We need 60 a year of a support that holds a tubular arm at the corner of a robot's deck. The deck is only 2.5 mm sheet and would buckle under the arm.

Datum: the wheel's swivel axis, x away from the robot's middle, y outward, on the deck's top.
- The arm's feet lie under the deck. Four M8 bolts come from above at (240, 75), (234, 135), (288, 79) and (283, 139).
- Sound steel to weld to: a 10 mm plate whose edge runs along x = 90, and a rail under it that reaches to x = 110, its top level with the deck. The plate's straight edge and the rail both end at y = 100.
- Someone may knock or pull the arm's end with 200 N in any direction. It hangs 455 mm below the deck and about 380 mm outward of the support's middle.
- Rain, mud, and paint after welding.

The load must go past the sheet to the rail and plate at x = 90 to 110, so I make a flat bracket that lies on the deck and reaches out to the bolts. It is 10 mm S235, flush with the plate it butts against, laser cut, bevelled along that joint and welded to plate, rail and deck.

A fore-and-aft pull of 200 N at 455 mm gives 91 N m at the root. The root is 80 mm wide, but its rounded corners leave 68 mm against the plate, so its modulus is 68 x 10² / 6 = 1,133 mm³ and the stress 80 MPa. A pull outward and up twists it most: its lever is √(380² + 455²) = 593 mm, which gives 119 N m and about 58 MPa in shear. S235 yields at 235 MPa, and at about 136 in shear, so the section holds.

The weld to the plate must go through all 10 mm for that. A square edge, welded from above, would hold to a depth of about 4 mm: 68 x 4² / 6 = 181 mm³, which 91 N m alone would load to 500 MPa. So this edge has a 45° bevel, 8 mm deep. The first run melts the 2 mm that are left below it, and the rail under the joint backs the weld.

From the root the outline runs straight to the bolt group and leaves at least 14 mm from each bolt's centre to the edges round it. The four holes are 9 mm. Corners are rounded to 6 mm, which helps the paint hold.

The part in FreeCAD (millimetres):

```python
"""Corner arm seat. z = 0 is its top, 10 mm above the deck's; y runs inward here, against the brief's y, and v outward."""

import math
import FreeCAD as App
import Part
from FreeCAD import Vector

WHEELBASE = 1600
CLEAR = {3: 3.4, 5: 5.5, 6: 6.6, 8: 9, 10: 11, 12: 13, 14: 15, 16: 17}  # clearance holes, ISO 273
PIVOT_Z = 960
DECK_Z = 950
DECK_T = 2.5
RAIL = (50, 50, 2.5)
RAIL_VS = (-180, 125)
BAY_VS = (RAIL_VS[0] + RAIL[0] / 2, RAIL_VS[1] - RAIL[0] / 2)  # between the long rails; the cross rails rise through the deck there, and lie flush with its top
PIVOT_PLATE_HALF = 90
ARM_D = 33.7
ARM_FOOT, ARM_FOOT_AT, ARM_BOLT_PITCH = (20, 80, 8), 55, 60  # one on each side of the tube
ARM_Z = DECK_Z - DECK_T - ARM_D / 2
ARM_ROOTS = {"Scanner arm": (1025, 71, 31), "Corner arm": (1066, 52, -5)}  # x and v of its root, heading from outward toward the robot's near end
ARMS = {(side, end): "Scanner arm" if side == end else "Corner arm" for side in (-1, 1) for end in (-1, 1)}
ARM_SEAT_W, ARM_SEAT_RIM = 80, 14  # at its root before the corners are rounded, and round its bolts; the root is weaker than the arm's tube
ARM_SEAT_BEVEL = 8  # depth, at 45 degrees along its root: the weld comes from above and must go through
Z = Vector(0, 0, 1)


def sin(degrees):
    return math.sin(math.radians(degrees))


def cos(degrees):
    return math.cos(math.radians(degrees))


def arm_place(side, end):
    """On its own side's module; y runs out along the arm."""
    x, v, heading = ARM_ROOTS[ARMS[side, end]]
    outward = Vector(end * sin(heading), side * cos(heading), 0)
    return App.Placement(Vector(end * x, side * v, ARM_Z), App.Rotation(outward.cross(Z), outward, Z, "ZXY"))


ARM_FOOT_X = math.sqrt(ARM_FOOT[2] * (ARM_D - ARM_FOOT[2])) + ARM_FOOT[0] / 2


def arm_bolts(root, rim=0):
    """On top of the arm's seat; with a rim, the corners round them."""
    return [root.multVec(Vector(x * (ARM_FOOT_X + rim), ARM_FOOT_AT + y * (ARM_BOLT_PITCH / 2 + rim), PIVOT_Z - ARM_Z)) for x in (-1, 1) for y in (-1, 1)]


end = 1

root = App.Placement(Vector(-end * WHEELBASE / 2, 0, -PIVOT_Z), App.Rotation()) * arm_place(-1, end)
corners = [Vector(place.x, place.y, 0) for place in arm_bolts(root, ARM_SEAT_RIM)]
(outer_near, outer_far), (_, inner_far) = (corners[:2], corners[2:])[::end]
edge = end * PIVOT_PLATE_HALF

points = [Vector(edge, ARM_SEAT_W - BAY_VS[1], 0), outer_near, outer_far, inner_far, Vector(edge, -BAY_VS[1], 0)]
seat = Part.Face(Part.makePolygon(points + points[:1])).extrude(Vector(0, 0, DECK_Z - PIVOT_Z))
upright = [e for e in seat.Edges if e.BoundBox.ZLength > (PIVOT_Z - DECK_Z) / 2]
seat = seat.makeFillet(6, upright)

holes = [Part.makeCylinder(CLEAR[8] / 2, PIVOT_Z - DECK_Z + 2, place + Z, -Z) for place in arm_bolts(root)]
seat = seat.cut(holes)

# the bevel's wedge stands 1 mm proud of the root and the top, and runs past both ends
y = -BAY_VS[1] - ARM_SEAT_W
wedge = [
    Vector(edge - end, y, -ARM_SEAT_BEVEL - 1),
    Vector(edge + end * (ARM_SEAT_BEVEL + 1), y, 1),
    Vector(edge - end, y, 1),
]
bevel = Part.Face(Part.makePolygon(wedge + wedge[:1])).extrude(Vector(0, 3 * ARM_SEAT_W, 0))
seat = seat.cut(bevel)

result = seat
Part.show(result)
```
